At the end of a trunking length, the housing's earth path must reach the clamped joint with the next length. One such part is needed on each side of the conductors. Measure x outward from the housing's end, y outward from the conductors' centre and z from mid-height.

1. It is welded to the housing's steel side, whose outer face is at y = 16, in the 25 mm before x = 0. That side curves away beyond z = ±65.5.
2. An end wall stands outside it, from y = 18, and stops at x = 0.
3. In the joint it fills the space from y = 36.5 to 38.5, flat from x = 27 to its tip at x = 86. It is clamped there as an electrical contact.
4. Covers leave it z = ±68.5.
5. It carries 10.5 kA for 1 s.
6. Volume: 800 a year.

Both ends of the plate are fixed, 20.5 mm apart in y, so it is a flat sheet with a double bend. The joint's slot sets the thickness at 2 mm. Galvanised steel welds to the housing and brings its own contact face, provided the zinc is masked when the housing is painted.

Height gives the section. The plate is 134 mm high, and 131 at the tail. There the section is 262 mm², so 10.5 kA is 40 A/mm² and warms it by about 75 K in 1 s.

The first bend starts just past x = 0, clear of the end wall. The sheet then runs out at 45 degrees and is flat again by x = 24, before the joint begins. Both bends have a 2 mm inside radius. The tail is cut back to 131 high so that it lies flat between the curves of the housing side. Laser cutting and two folds make it without special tools.

CAD program (CadQuery, mm):

```python
"""Earth plate.

x runs from the middle of the trunking length: the housing's end, x = 0 in the brief, is at END_X = 370 here.
The plate lies on the -y side, so the brief's outward y is -y here; z is the same.
"""

import math

import cadquery as cq

SHEET, BEND_R = 1.5, 1.5
WIDTH = 130
HEIGHT = 140
END_X = 370
PLAY = 0.2
BRACKET_LEG = 25
BAR_T = 6
EPOXY = 0.25
FILM = 0.25
LINER_T = 0.5
POLE_PITCH = 17
TIP_X = 456
EARTH_T, EARTH_H, EARTH_FAN_X = 2, 134, 372
SPLICE_T = 3
WRAP = EPOXY + FILM
STACK_PITCH = BAR_T + 2 * WRAP
STACK_Y = 2 * STACK_PITCH
WEB_Y = STACK_Y + LINER_T  # inner face of a web
FLANGE_Z = HEIGHT / 2 - SHEET  # outer face of a channel's flange
INSULATOR_T = POLE_PITCH - BAR_T - 2 * SPLICE_T
EARTH_Y = 2 * POLE_PITCH + INSULATOR_T / 2  # inner face of an earth plate's end
BOTH = (1, -1)

root, end, tail = WEB_Y + SHEET + EARTH_T / 2, EARTH_Y + EARTH_T / 2, END_X - BRACKET_LEG
half = EARTH_T / 2
miter = half * math.tan(math.radians(22.5))  # shift of a 45 degree bend's corners along x
fan_end = EARTH_FAN_X + end - root

inner = [(EARTH_FAN_X + miter, -root + half), (fan_end + miter, -end + half)]
outer = [(EARTH_FAN_X - miter, -root - half), (fan_end - miter, -end - half)]


def bend_edges(a, b):
    """Selector of the upright edges at two corners of the section."""
    return cq.selectors.NearestToPointSelector((*a, 0)) + cq.selectors.NearestToPointSelector((*b, 0))


earth = (
    cq.Workplane("XY")
    .polyline(
        [(tail, -root + half), *inner, (TIP_X, -end + half)]
        + [(TIP_X, -end - half), *reversed(outer), (tail, -root - half)]
    )
    .close()
    .extrude(EARTH_H / 2, both=True)
    .edges(bend_edges(outer[0], inner[1]))
    .fillet(EARTH_T)
    .edges(bend_edges(inner[0], outer[1]))
    .fillet(2 * EARTH_T)
)

# the tail clears the channel's bends
for s in BOTH:
    earth = earth.cut(
        cq.Workplane("XY")
        .box(2 * BRACKET_LEG + PLAY, WIDTH, 2 * (SHEET + BEND_R))
        .translate((tail, 0, s * FLANGE_Z))
    )

result = earth
```
